On each crank of a robot reducer, a caged roller set runs on an eccentric beside a taper bearing. Something must keep the rollers from wandering into the bearing and pass the bearing's thrust to the crank.

- Crank journal: 20.015 mm.
- Eccentric: 32 mm across, 1.5 mm off the journal's axis. Its face is the shoulder.
- Foot of the journal: an undercut 0.3 mm deep, with a 0.5 mm radius that meets the eccentric's face at 20.4 mm across.
- The bearing's inner ring stands 1.3 mm from that face.
- Rollers: 6 mm thick, round the eccentric, so they lie between 32 and 44 mm about its centre.
- The surrounding bore is 41.97 mm, centred on the journal, and does not turn with the crank.
- Thrust: about 6 kN in an emergency stop.
- The roller cage may rub on it, in grease.
- 30,000 a year.

A flat washer does both jobs. It is 1.3 mm thick, which fills the space between eccentric and bearing, and the bearing clamps it there.

The outside diameter is a compromise. Where the eccentric stands out furthest, the rollers begin 17.5 mm from the journal's axis. A 40 mm washer still covers 2.5 mm of them there, and keeps 1 mm from the bore around it. The 20.2 mm hole slips over the journal. A sharp edge would land on the radius at the journal's foot, which still stands 0.01 mm high there, and 0.04 mm where the washer touches the journal, so the washer would not lie flat. Both edges of the hole therefore have a 0.4 mm chamfer. It opens the hole to 21 mm at the faces. The undercut is 1.2 mm long and slopes over the half next to the bearing, so the chamfered washer can sink onto that slope, 0.24 mm off centre. Even then it clears the radius by 0.05 mm, covers 2.3 mm of the rollers and keeps 0.7 mm from the bore, and it can go on either way round.

The cage can rub on its face, so it is stamped from hardened spring strip and ground flat. A carbide countersink cuts the chamfers before the grinding, which takes off their burrs. At 30,000 a year a press tool pays. The thrust of 6 kN on the 430 mm² or so of eccentric face that the chamfer leaves is only 14 MPa.

The model, in FreeCAD:

```python
"""Crank washer."""

import FreeCAD as App
import Part
from FreeCAD import Vector

WASHER_ID, WASHER_OD, WASHER_T = 20.2, 40, 1.3
inside = WASHER_ID
outside = WASHER_OD
thickness = WASHER_T
hole_chamfer = 0.4  # clears the radius at the journal's foot, either way round

ring = Part.makeCylinder(outside / 2, thickness)
ring = ring.cut(Part.makeCylinder(inside / 2, thickness + 2, Vector(0, 0, -1)))
hole_edges = [
    e for e in ring.Edges
    if isinstance(e.Curve, Part.Circle) and abs(e.Curve.Radius - inside / 2) < 1e-4
]
ring = ring.makeChamfer(hole_chamfer, hole_edges)

result = ring
Part.show(result)
```
